Each of a conveyor's four legs needs a plate to stand on and to be anchored by. That makes 800 a year.

The leg is a channel of 4 mm steel that stands permanently on the plate. It measures 101.6 mm along the line and 44.45 mm across it. From the leg's centre, the two floor anchors lie 81 mm either way along the line. Each needs an opening 12 mm wide, with 10 mm of adjustment across the line because holes drilled in concrete wander.

The next conveyor section butts against ours 114.3 mm from the leg's centre, and the plate must stay short of that plane. Across the line it must not stand out past the leg, where people walk.

Shared evenly, the 17.8 kN that the bed may carry and the conveyor's own 402 kg bring down 5.4 kN on each leg. The floor is uneven concrete in a dry hall.

Anchors beside the leg call for a long, narrow plate. It is flat S235, 5.7 mm thick, laser cut, then welded to the leg and powder coated with it.

The length is 215.9 mm along the line. Half of that is 108 mm, so the plate ends 6.3 mm short of the next section. The width is 44.45 mm, the same as the leg's depth, so nothing stands out to trip over. The ends are slightly crowned.

The two anchor slots are 12 × 22 mm, their length across the line, which gives the 10 mm of adjustment. Their centres are 30 mm from the leg's outer faces, so there is room for a nut, a washer and a spanner beside the weld.

On a flat floor the load spreads over about 8,900 mm², and 5400 N / 8900 mm² = 0.61 MPa, which is little for concrete.

Over a hollow the plate may bear at its ends alone, with 2.7 kN on each, about 50 mm outside the leg. Its section modulus is 44.45 × 5.7² / 6 = 241 mm³, and 2700 N × 50 mm / 241 mm³ = 560 MPa, far past the 235 MPa at which S235 yields. So steel shims must fill any gap under the leg before the anchors are tightened and the bed is loaded.

CAD program (build123d, mm):

```python
"""Foot plate."""

from build123d import *

IN = 25.4
RAIL_T = 5.7  # 4 gauge
FOOT_L, FOOT_W, FOOT_CROWN = 8.5 * IN, 1.75 * IN, 7
ANCHOR_PITCH, ANCHOR_L, ANCHOR_W = 6.375 * IN, 22, 12

side, corner = FOOT_W / 2, FOOT_L / 2 - FOOT_CROWN
with BuildPart() as part:
    with BuildSketch():
        with BuildLine():
            for end in (-1, 1):
                Line((end * side, -end * corner), (end * side, end * corner))
                ThreePointArc((end * side, end * corner), (0, end * FOOT_L / 2), (-end * side, end * corner))
        make_face()
        with GridLocations(0, ANCHOR_PITCH, 1, 2):
            SlotOverall(ANCHOR_L, ANCHOR_W, mode=Mode.SUBTRACT)
    extrude(amount=RAIL_T, dir=(0, 0, 1))

result = part.part
```
